A toy's clockwork is held back by an unbalanced mass that presses its fast shaft against the pivots. Design that mass.

- Out of balance: at least 0.7 g·mm.
- Shaft: a brass pinion with 9 teeth, 3.5 mm across the tips, toothed from end to end. A groove 0.9 mm wide and 2.7 mm across runs round it at z = 0.6 mm from the toy's mid-plane.
- A wheel meshes with the pinion up to z = −1.2 mm. To the right of that, another pinion's teeth come within 5.3 mm of the axis.
- Speed: 8,950 rpm in a run, and about 28,600 rpm when the legs are twirled by hand. It must not slip or creep on the shaft.
- No balancing or setting at assembly.
- 50,000 a year; oiled, indoors.

There is a radius of only 5.3 mm to work in, so the mass should be dense and all on one side. Zinc is dense, and it can be cast straight round the brass pinion. The metal fills the tooth gaps, which stops it turning, and the groove, which stops it sliding. No fit has to be held and nothing is set by hand.

The shape is half a disc of 4.8 mm radius on a round hub of 2.8 mm radius. That leaves 0.5 mm to the neighbouring teeth. At 2 mm thick it gives 2/3 x (4.8³ − 2.8³) x 2 x 0.0066 = 0.78 g·mm, or about 0.77 after draft.

It spans z = −0.4 to 1.6 mm, which centres it on the groove and clears the meshing wheel by 0.8 mm. The hub leaves about 1 mm of zinc outside the tooth tips. When twirled, the weight pulls with 0.77 x 10⁻⁶ x 3,000² = 7 N, which that ring carries easily. Corners are rounded to 0.6 mm, and the sides have 2° of draft to leave the die.

The part in CadQuery (millimetres):

```python
"""Governor weight."""

from math import acos, cos, hypot, pi, radians, sin, sqrt, tan
import cadquery as cq

INNER = 14  # between the plates


class Gear:
    def __init__(self, module, teeth, shift, thinning):
        self.module, self.teeth, self.shift, self.thinning = module, teeth, shift, thinning


PRESSURE_ANGLE = 20
GOVERNOR_PINION = Gear(0.3, 9, 0.3, 0)
END_PLAY = 0.4
SHOULDER = (INNER - END_PLAY) / 2  # the pinion's thrust faces lie here, on both sides
WEIGHT_R, WEIGHT_THICK, WEIGHT_Z, WEIGHT_DRAFT = 4.8, 2, -0.4, 2
WEIGHT_HUB_R, WEIGHT_FILLET = 2.8, 0.6  # the weight is half a disc on a hub
GROOVE_D, GROOVE_WIDTH = 2.7, 0.9  # round the governor's pinion, under the weight


def root_r(gear):
    return gear.module * (gear.teeth / 2 - 1.25 + gear.shift)


def tip_r(gear):
    return gear.module * (gear.teeth / 2 + 1 + gear.shift)


def toothed(gear, z):
    """Outline of an involute gear, with a tooth on +X."""
    pressure, pitch_r = radians(PRESSURE_ANGLE), gear.module * gear.teeth / 2
    base_r = pitch_r * cos(pressure)

    def polar(r, angle):
        return (r * cos(angle), r * sin(angle))

    def flank(r, side, turn):
        roll = acos(min(base_r / r, 1))
        half = (pi / 2 + 2 * gear.shift * tan(pressure)) / gear.teeth - gear.thinning / (2 * pitch_r) + tan(pressure) - pressure - tan(roll) + roll
        return polar(r, turn + side * half)

    root, tip = root_r(gear), tip_r(gear)
    deepest = root + gear.module / 4  # that the mating tips reach; the root is rounded below it
    low, step = max(base_r, deepest), 2 * pi / gear.teeth
    middle = (low + tip) / 2
    outline = cq.Workplane("XY", origin=(0, 0, z)).moveTo(*flank(deepest, -1, 0))
    for k in range(gear.teeth):
        turn = step * k
        outline = (
            outline.lineTo(*flank(low, -1, turn))
            .threePointArc(flank(middle, -1, turn), flank(tip, -1, turn))
            .threePointArc(polar(tip, turn), flank(tip, 1, turn))
            .threePointArc(flank(middle, 1, turn), flank(low, 1, turn))
            .lineTo(*flank(deepest, 1, turn))
            .threePointArc(polar(root, turn + step / 2), flank(deepest, -1, turn + step))
        )
    return outline.close()


GROOVE_Z = WEIGHT_Z + WEIGHT_THICK / 2


def make_governor_pinion():
    """Its teeth run from wall to wall. They and a groove key the weight that is cast round them."""
    groove = (
        cq.Workplane("XY", origin=(0, 0, GROOVE_Z))
        .circle(WEIGHT_HUB_R)
        .circle(GROOVE_D / 2)
        .extrude(GROOVE_WIDTH / 2, both=True)
    )
    return toothed(GOVERNOR_PINION, -SHOULDER).extrude(2 * SHOULDER).cut(groove)


# where the fillets meet the straight edge, the rim and the hub
rim_y = sqrt((WEIGHT_R - WEIGHT_FILLET) ** 2 - WEIGHT_FILLET**2)
hub_y = sqrt((WEIGHT_HUB_R + WEIGHT_FILLET) ** 2 - WEIGHT_FILLET**2)
rim_scale = WEIGHT_R / hypot(WEIGHT_FILLET, rim_y)
hub_scale = WEIGHT_HUB_R / hypot(WEIGHT_FILLET, hub_y)
on_rim = (WEIGHT_FILLET * rim_scale, rim_y * rim_scale)
on_hub = (-WEIGHT_FILLET * hub_scale, hub_y * hub_scale)

weight = (
    cq.Workplane("XY", origin=(0, 0, WEIGHT_Z))
    .moveTo(0, -hub_y)
    .lineTo(0, -rim_y)
    .tangentArcPoint((on_rim[0], -on_rim[1]), relative=False)
    .threePointArc((WEIGHT_R, 0), on_rim)
    .tangentArcPoint((0, rim_y), relative=False)
    .lineTo(0, hub_y)
    .tangentArcPoint(on_hub, relative=False)
    .threePointArc((-WEIGHT_HUB_R, 0), (on_hub[0], -on_hub[1]))
    .tangentArcPoint((0, -hub_y), relative=False)
    .close()
    .extrude(WEIGHT_THICK, taper=WEIGHT_DRAFT)
)

result = weight.cut(make_governor_pinion())
```
